This door closes the belly of a walking toy over two AA cells. Datum: the middle of the opening's rear edge; x forward, z up from the underside of the screw lug.

- The opening, in the belly's curved skin, is 31.6 wide to x 56.3, then 9 wide to x 65.3; fill it flush.
- The door carries the cells, which lie lengthwise, 7.3 either side of the middle, undersides at z 5.3, their own middles at x 26 and 30.
- The cell holder's side walls end at z 9.1, 14.75 to 15.75 off the middle. Its rear wall ends at z 6.9, over the opening's rear edge; the belly's skin runs on below it.
- One M2.5 screw at x 60.8, head 4.5 across and 1.7 high, neck 1.8, goes up into a nut in the lug. A 4.4 washer on the neck, recessed in the lug, keeps it on the door.
- It must open only with a tool, and bear a pull of 90 N.
- 300,000 a year.

One screw at the front means that the rear needs a hook. A tab 7.4 wide and 2 thick reaches in between the belly and the holder's rear wall. If half the 90 N comes on its tip, 2.2 mm from its root, it bends with 45 × 2.2 / 4.9 = 20 MPa, which PP stands. The upright that ties it to the skin is too weak alone: 1.8 thick and 7.7 wide, with its middle 3.1 mm from the load, it bends with 45 × 3.1 / 4.2 = 33 MPa and is pulled with 3 more, and PP yields at 30 to 35. So it has a rib on its front, 1.1 thick, 4 long and as high as itself, which stands between the cells. The middle of the two together lies 3.8 mm from the load, and the rib's front edge 4.2 mm further on; that edge is pressed hardest, with 45 × 3.8 × 4.2 / 37.7 = 19 MPa less 2 from the pull, which makes 17 MPa.

The door is PP, injection moulded, a 1.4 mm shell that follows the belly's skin, with about 0.3 mm of gap all round. Two cross ribs, 0.9 thick at their tops, carry the cells. They stand at x 10 and 50, behind and ahead of the cells' middles; a rear rib at x 34 would be ahead of the middles too, and let the cells' rear ends sag. A lip along each side comes up to 0.1 mm under the holder's walls, so a press on the door goes into the holder and not into the cells.

The narrow nose holds the screw. Its well is 4.9 across; 1 mm of floor with a 2.7 hole lies between head and washer. That makes the well 1.7 deep, and the head flush; 1.3 mm of floor would leave it only 1.4 deep, and the head 0.3 mm proud of the skin. The screw's tip then ends 0.2 mm from the gear case above the nut, so the screw must be bought no longer than 8 mm under its head. All ribs widen toward the skin, so the door leaves its mould upward.

CAD program (build123d, mm):

```python
"""Battery door. The brief's datum lies at x -68.4, z 29.9 here; x runs forward and z up, as there."""

import functools
import math
from build123d import *

WALL = 1.4
RIB = 1.1
LEAN = 0.035
PLAY = 0.2
SNUG = 0.1
BODY = [
    (-85, 57.5, -85, 57.5, 0, 0.5, 2.2, 2.1),
    (-85, 67.5, -85, 47.5, 11, 0.5, 2.2, 2.1),
    (-79, 78.5, -79, 35, 21, 0.5, 2.3, 2.5),
    (-62, 83.5, -64, 30.5, 24, 0.47, 2.2, 2.9),
    (-45, 81, -47, 32.5, 22, 0.46, 2.1, 2.9),
    (-31, 80, -28, 27.5, 23, 0.45, 2.1, 3),
    (-20, 83, -4, 26, 24, 0.42, 2.2, 2.9),
    (-13, 88.5, 20, 34, 23.5, 0.43, 2.2, 2.7),
    (-8, 97, 28.5, 49.5, 22, 0.49, 2.2, 2.3),
    (-2, 105.5, 29, 65.5, 21, 0.55, 2.3, 2.2),
    (8, 112, 32, 73.5, 21, 0.54, 2.5, 2.3),
    (20, 114, 33.5, 74.5, 17.5, 0.46, 2.5, 2.2),
    (33, 112.5, 36, 75, 13, 0.42, 2.4, 2.1),
    (39, 102.5, 41, 75.5, 10.3, 0.45, 2.2, 2.1),
    (45, 101.5, 46.5, 75, 10, 0.53, 2.2, 2),
    (51, 100, 49.5, 77, 9.2, 0.6, 2.2, 2),
    (56.5, 97.5, 55, 85, 7, 0.6, 2.2, 2),
    (55.9, 92.5, 55.9, 92.5, 0, 0.6, 2.2, 2),
]
SWELLS = [(35, 106.5, 4.5, 3.5, 16), (34, 86, 6, 6, 12), (32, 101, 5.5, 4, -14)]  # brow, cheek, eye hollow: x, z, reach in x and z, per cent of width
TAIL = [(-64, 72, -64, 72, 0, 0.5, 2.2, 2.2), (-64, 76, -64, 68, 4, 0.5, 2.2, 2.2), (-74, 82.5, -72, 66, 6, 0.5, 2.2, 2.2), (-86, 84, -77, 64, 6.5, 0.5, 2.2, 2.2),
        (-98, 76, -79, 61, 7, 0.5, 2.2, 2.2), (-102.5, 63, -80, 55, 7, 0.5, 2.2, 2.2), (-100, 54, -86, 45, 6.5, 0.5, 2.2, 2.2), (-102, 49, -96, 38.5, 5, 0.5, 2.2, 2.2),
        (-106, 48, -106, 41, 3, 0.5, 2.2, 2.2), (-109, 48.5, -110.5, 45.5, 1.8, 0.5, 2.2, 2.2), (-109.7, 47, -109.7, 47, 0, 0.5, 2.2, 2.2)]
CELL_D = 14.3
CELL_Z = 42.4
BAY_X = -40.25
BAY_L = 55.7
BAY_W = 29.3
HOLDER_Z = 39
BAY_REAR = BAY_X - BAY_L / 2
BAY_FRONT = BAY_X + BAY_L / 2
SKIRT_Z = 36.8
DOOR_W, DOOR_NOSE, DOOR_SCREW_X, DOOR_SEAT, DOOR_STOP = 31.6, 9, -7.6, 28.9, 29.9
DOOR_TAB_Z, DOOR_TAB_W = 34.7, 7.6
CAPTIVE_D = 2.5
CAPTIVE_HEAD = 4.5


def blend(rows, t):
    """The row at t on the smooth curve that the rows guide, from the first row to the last."""
    ends = [[2 * a - b for a, b in zip(rows[i], rows[j])] for i, j in ((0, 1), (-1, -2))]
    rows, k = [ends[0], *rows, ends[1]], max(min(int(t), len(rows) - 2), 0)
    f = t - k
    weights = ((1 - f) ** 3, 3 * f**3 - 6 * f * f + 4, -3 * f**3 + 3 * f * f + 3 * f + 1, f**3)
    return [sum(w * v for w, v in zip(weights, column)) / 6 for column in zip(*rows[k:k + 4])]


def skin_point(rows, t, v):
    """The point of a sculpted body at row t; v runs round from the upper point (0) to the lower (1)."""
    x1, z1, x0, z0, width, mid, upper, lower = blend(rows, t)
    c, s = math.cos(math.pi * v), math.sin(math.pi * v)
    n = upper if c > 0 else lower
    k = (abs(c) ** n + abs(s) ** n) ** (-1 / n)
    f = mid + k * c * (1 - mid if c > 0 else mid) * (1 - LEAN * k * abs(s))
    x, z = x0 + (x1 - x0) * f, z0 + (z1 - z0) * f
    swell = sum(g / 100 * math.exp(-((x - a) / p) ** 2 - ((z - b) / q) ** 2) for a, b, p, q, g in SWELLS) if rows is BODY else 0
    return Vector(x, k * s * width * (1 + swell), z)


def skin_normal(rows, t, v, reach=0.1):
    """The outward normal there."""
    along = skin_point(rows, t + reach, v) - skin_point(rows, t - reach, v)
    across = skin_point(rows, t, v + reach / 5) - skin_point(rows, t, v - reach / 5)
    return along.cross(across).normalized() * (-1 if rows is TAIL else 1)


def sculpt(rows, wall=0, short=(0.12, 0.12), steps=4, around=48, past=0):
    """The left half of a sculpted body, or with wall the room inside it. It ends so many rows short of its poles, and reaches so far past Y = 0."""
    first, last = short[0], len(rows) - 1 - short[1]
    count, turns, grid = round((last - first) * steps), [j / around for j in range(around + 1)], []
    for i in range(count + 1):
        t = first + (last - first) * i / count
        ring = [skin_point(rows, t, v) - Vector(0, (past + wall / 10) * (2 * v - 1) ** 6, 0) for v in turns]
        if wall:
            ring = [p - skin_normal(rows, t, v) * wall for p, v in zip(ring, turns)]
        if i in (0, count):
            ring = [p.project_to_plane(Plane(ring[0], z_dir=(ring[-1] - ring[0]).cross(Vector(0, 1, 0)))) for p in ring]
        grid.append(ring)
    skin = Face.make_surface_from_array_of_points(grid, tol=0.04, min_deg=3, max_deg=3)
    ends, rims = (lambda edges: (edges[:2], edges[2:]))(skin.edges().sort_by(lambda e: (e @ 0.5).Y, reverse=True))
    chords = [Edge.make_line(e @ 0, e @ 1) for e in ends]
    return Solid(Shell([skin, *(Face(Wire([e, c])) for e, c in zip(ends, chords)), Face(Wire([*rims, *chords]))])).fix()


@functools.cache
def trunk(wall=0):
    return sculpt(BODY, wall, short=(0.3, 1.4) if wall else (0.12, 0.3), steps=5, past=0.15)


def door_outline(gap=0):
    """The belly opening seen from below, less gap all round. Its ends close in from the middle, where the body's two halves join, to give those halves draft."""
    with BuildSketch(Plane.XY.offset(20)) as outline:
        half, nose, rear, front, tip = DOOR_W / 2 - gap, DOOR_NOSE / 2 - gap, BAY_REAR - 0.3 + gap, BAY_FRONT + 0.3 - gap, DOOR_SCREW_X + DOOR_NOSE / 2 - gap
        corners = [(rear + 0.3, half), (front - 0.3, half), (front, nose), (tip - 0.1, nose)]
        Polygon((tip, 0), *corners[::-1], (rear, 0), *[(x, -y) for x, y in corners], align=None)
        fillet([v for v in outline.vertices() if abs(v.Y) > 1], 1)
    return outline.sketch


def door_mortise():
    """The upright prism that cuts the door out of the belly."""
    return Solid.extrude_taper(door_outline(PLAY).face(), (0, 0, HOLDER_Z - 20), 0.5)


@functools.cache
def door_features():
    """Ribs, lips, screw boss and tab of the battery door, and its screw well"""
    with BuildPart() as inside:
        with BuildSketch(Plane.XY.offset(DOOR_STOP)):
            with Locations((DOOR_SCREW_X, 0)):
                Circle(CAPTIVE_HEAD / 2 + PLAY + RIB)
        extrude(amount=-5, taper=-1)
        with BuildSketch(Plane.XY.offset(CELL_Z - CELL_D / 2 - PLAY)):  # the cells lie on these ribs
            with Locations((BAY_FRONT - 6, 0), (BAY_REAR + 9.7, 0)):
                Rectangle(0.9, DOOR_W)
        extrude(amount=-10, taper=-1)
        with BuildSketch(Plane.XY.offset(HOLDER_Z - SNUG)):  # a lip along each side seats on the holder's rim
            with Locations(*[(BAY_X - 1.5, way * (BAY_W / 2 + 0.85)) for way in (1, -1)]):
                Rectangle(BAY_L - 7, 2)
        extrude(amount=-10, taper=-1)
        with BuildSketch(Plane.XY.offset(SKIRT_Z - SNUG)):
            with Locations((BAY_REAR + 0.4, 0)):
                Rectangle(2.8, DOOR_TAB_W)
        extrude(amount=-5, taper=-1)
        with BuildSketch(Plane.XY.offset(SKIRT_Z - SNUG)):  # a rib between the cells stiffens the tab's upright
            with Locations((BAY_REAR + 3.3, 0)):
                Rectangle(5, RIB)
        extrude(amount=-5, taper=-1)
    with BuildPart() as tab:  # it lies between the belly and the holder's rear wall
        with BuildSketch(Plane.XY.offset(DOOR_TAB_Z)):
            with Locations((BAY_REAR - 0.4, 0)):
                Rectangle(3.6, DOOR_TAB_W - 0.2)
        extrude(amount=SKIRT_Z - SNUG - DOOR_TAB_Z, taper=1)
    with BuildPart() as well:
        with BuildSketch(Plane.XY.offset(DOOR_SEAT)):
            with Locations((DOOR_SCREW_X, 0)):
                Circle(CAPTIVE_HEAD / 2 + PLAY)
        extrude(amount=-8, taper=-1)
        with Locations((DOOR_SCREW_X, 0, DOOR_SEAT)):
            Cylinder((CAPTIVE_D + PLAY) / 2, 2 * (DOOR_STOP - DOOR_SEAT))
    return inside.part, tab.part, well.part


inside, tab, well = door_features()
with BuildPart() as part:
    add(trunk() & door_mortise())
    add(trunk(WALL).cut(inside), mode=Mode.SUBTRACT)
    split(bisect_by=Plane.XZ, keep=Keep.BOTTOM)
    mirror(about=Plane.XZ)
    add(tab)
    add(well, mode=Mode.SUBTRACT)

result = part.part
```
